Our window robot works on upright panes and turns every way on them, so any edge of its water tank's upright lid may be lowest. Two wicks must stay wet until the tank is nearly empty. This part lies against the inside of the lid and feeds them. It is glued in; 50,000 a year.

Seen in plan, from the robot's centre, a lip on the lid bounds the room:

- ends at x = -19.35 and 75.35
- inner side at y = -33.65, with a round bite of 41.15 mm radius about the centre
- outer side on an arc of 427.35 mm radius about (0, -481.7), running into one of 59.85 mm about (73, 0)

The 3 mm wicks run along x at y = -43.2 and -50.7, as far as x = 6, their axes 3.3 mm below the lid. They are soft cords, held only where they come through the tank's end wall, whose inner face is at x = -20.56 there. A 2 mm air vent at (70, -46) must stay open. Leave the tank as much of its volume as you can.

What moves water uphill without power is a fibrous sheet, so this is felt, cut on a steel-rule die. It covers almost the whole lid: whichever edge of the tank is lowest, some of the felt stands in the water there. On a pane that lies flat, with the lid on top, it would hang dry once the level is 2 mm below the lid.

The thickness follows from the wicks. Their upper sides are 3.3 - 1.5 = 1.8 mm below the lid. Felt of 2 mm overlaps them by 0.2 mm, while thicker felt would only take up tank volume. That presses the two together close to the end wall, which holds the wicks. Further in, nothing backs the soft cords, and they can bend away from the felt.

The outline keeps 0.4 mm inside the lip all round, so it drops in for gluing without catching. It still covers both wicks beside the round bite.

A 6 mm hole round the vent keeps wet fibres 2 mm away from the 2 mm opening. How fast the felt feeds both wicks against the full lift, through what contact they keep, needs a test.

CAD program (CadQuery, mm):

```python
"""Tank felt."""

import cadquery as cq

DISC_X = 73  # each disc's axis from the middle
END_R = 68
WAIST = 62.5  # half width
WAIST_R = (DISC_X**2 + WAIST**2 - END_R**2) / (2 * (END_R - WAIST))  # the arc that touches both ends
FAN_R = 37.5
TANK_X = (-22, 78)
TANK_Y = -31
TANK_INSET = 5.5
TANK_WALL = 1.75
BREATHER_AT = (70, -46)
BREATHER_HOLE = 2
TANK_FELT_T = 2


def waisted(inset, thickness):
    """A solid of the body's outline, at this inset."""
    share = (END_R - inset) / (END_R + WAIST_R)
    x, y, tip, waist = DISC_X * (1 - share), (WAIST + WAIST_R) * share, DISC_X + END_R - inset, WAIST - inset
    return (
        cq.Workplane("XY")
        .moveTo(x, -y)
        .threePointArc((tip, 0), (x, y))
        .threePointArc((0, waist), (-x, y))
        .threePointArc((-tip, 0), (-x, -y))
        .threePointArc((0, -waist), (x, -y))
        .close()
        .extrude(thickness)
    )


def tank_shape(inset, thickness):
    """The tank's plan, between the side wall, the chamber cover and the fan, at this inset."""
    x0, x1 = TANK_X[0] + inset, TANK_X[1] - inset
    y0, y1 = -80, TANK_Y - inset
    sides = cq.Workplane("XY").box(x1 - x0, y1 - y0, thickness, centered=False).translate((x0, y0, 0))
    fan = cq.Workplane("XY").circle(FAN_R + 1 + inset).extrude(thickness)
    return waisted(TANK_INSET + inset, thickness).intersect(sides).cut(fan)


# lines the lid, so that it stands in the water however the robot turns on an upright pane
felt = tank_shape(TANK_WALL + 1.3, TANK_FELT_T).cut(
    cq.Workplane("XY").center(*BREATHER_AT).circle(3 * BREATHER_HOLE / 2).extrude(TANK_FELT_T)
)

result = felt
```
